- A knee in the corner between a hull's side wall and the wing above it. It carries the front of a float's seat.
- Datum: y outboard from the hull's centre plane, z up from the water line, in the plane across the hull.
- Wall, HDPE: its outer face runs from (279.5, 74) to (282.7, 136).
- Wing, HDPE: its underside runs from (294, 144) to (337, 117). This is at the part's front face; the wing rises aft, by 2.7 mm over 15 mm. Wall and wing meet in a rounded corner.
- Seat: a flat back 52 mm wide, from (296.5, 74) to (337, 107).
- A float under a wave lifts with 240 N, which presses on the leaning seat with 309 N. The front support is 111.5 mm from the seat's middle and the rear one 80.5 mm, so this part takes 130 N, square to the seat.
- Salt water, sun, knocks. Quantity: 200 a year.

The three faces to be joined are all in view from one side, so a flat plate cut to their outline is enough. I rout it from 15 mm HDPE sheet, which welds to the hull and needs no tool at 200 a year.

The sloping lower edge backs the seat over its full 52 mm. There the 130 N press with 130 / (52 × 15) = 0.17 MPa. Strength therefore does not set the thickness. The 15 mm give room for a weld along each side.

The inner edge follows the leaning wall, and the top edge follows the wing. Between them the corner is cut off straight from (282.7, 136) to (294, 144), so the rib never rides on the hull's rounded corner. The inner edge closes on the wall. The top edge is cut square and the wing rises aft, so this edge meets the wing at the rib's front face and stands 2.7 mm open at the aft one. The weld on the aft side must fill that gap before its fillet is laid. The seat's load goes up into the wing and inward into the wall.

The model, in CadQuery:

```python
"""Front float rib, drawn flat: X is the brief's y, Y is its z, and the thickness runs along Z."""

import math
import cadquery as cq

FLOAT_R = 110
FLOAT_Y = 390
SEAT_W = 52
SEAT_WEB = 6.5
SEAT_A = 129
FRONT_RIB_X = -80
RIB_T = 15
RIB_Y = 294
RIB_DROP = 30
WALL = 7
REAR = 240
DECK_Z = 195
DECK_Y = 285
WING_A = 32
CROWN_R = 1800
CROWN_A = 13
HORN_R = 300
SIDE_Y = 267
DRAFT = 3


def tan(angle):
    return math.tan(math.radians(angle))


def cos(angle):
    return math.cos(math.radians(angle))


def sin(angle):
    return math.sin(math.radians(angle))


CROWN_AXIS = cq.Vector(REAR, 0, DECK_Z - CROWN_R)
HORN_AXIS = CROWN_AXIS + cq.Vector(-sin(CROWN_A), 0, cos(CROWN_A)) * (CROWN_R - HORN_R)


def wing_z(y, drop=0.0, x=REAR):
    """Height of the surface that lies drop under the deck's top."""
    fall = max(drop, drop / cos(WING_A) + (abs(y) - DECK_Y) * tan(WING_A))
    centre, radius = CROWN_AXIS, CROWN_R - fall
    if x < REAR - radius * sin(CROWN_A):
        centre, radius = HORN_AXIS, HORN_R - fall
    return centre.z + math.sqrt(max(radius**2 - (x - centre.x) ** 2, 0))


def wall_y(x, z):
    """The outer face of the far side wall, which follows the crown."""
    centre = CROWN_AXIS
    return SIDE_Y + WALL / cos(DRAFT) + (centre.z + math.hypot(x - centre.x, z - centre.z)) * tan(DRAFT)


SEAT = cq.Plane(origin=(FLOAT_Y, 0, 0), xDir=(0, 0, 1), normal=(-cos(SEAT_A), -sin(SEAT_A), 0))


def rib_outline(x):
    ends = [SEAT.toWorldCoords((0, way * SEAT_W / 2, -FLOAT_R - SEAT_WEB)) for way in (1, -1)]
    toe, tip = sorted((p.x, p.y) for p in ends)
    head = wing_z(0, RIB_DROP, x)
    return [toe, *[(wall_y(x, z), z) for z in (toe[1], head)], *[(y, wing_z(y, 2 * WALL, x)) for y in (RIB_Y, tip[0])], tip]


x = FRONT_RIB_X

result = cq.Workplane("XY").polyline(rib_outline(x)).close().extrude(RIB_T)
```
